Two service openings in a rail cart's 15 mm deck have to be closed against dust and drips. Taking the first opening's middle as datum, it is 370 mm across the cart and 410 along it; the second is 180 x 200, with its middle 325 mm to the right on the same line. A heavy table lies over the deck on pads, and the gap may be as little as 8 mm. The deck can be tapped for M8 screws with round heads 4.4 mm high. The cover comes off only when the table does, and carries nothing. Need: 20 a year.

The gap decides the thickness. Under 8 mm, a 4.4 mm screw head leaves 3.6, so the sheet is 3 mm and 0.6 mm stays free. A folded rim or a handle would not fit, so the cover is flat.

One sheet closes both openings, because only 50 mm of deck lies between them. Together they span 600 x 410 mm. At 660 x 470 the cover laps the deck by at least 30 mm all round, and its screws sit 15 mm from the edge.

Eight 9 mm holes, at the corners and the middles of the sides, hold the sheet down. The corners are rounded to 15 mm. It is S235 sheet, cut in one pass and painted.

The model, in CadQuery:

```python
"""Reel cover. It lies under the table, within the height of the pads.

The origin is the middle of the cover's underside, 115 mm to the right of the first opening's middle.
"""

import cadquery as cq

CLEAR = {3: 3.2, 4: 4.5, 5: 5.5, 6: 6.6, 8: 9, 10: 11, 12: 13.5, 16: 17.5, 20: 24}
WELL_COVER = (660, 470, 3)
WELL_SCREWS = [(kx * (WELL_COVER[0] / 2 - 15), ky * (WELL_COVER[1] / 2 - 15)) for kx in (-1, 0, 1) for ky in (-1, 0, 1) if kx or ky]

cover = (
    cq.Workplane("XY")
    .box(*WELL_COVER, centered=(True, True, False))
    .edges("|Z")
    .fillet(15)
    .faces(">Z")
    .workplane(origin=(0, 0, 0))
    .pushPoints(WELL_SCREWS)
    .hole(CLEAR[8])
)

result = cover
```
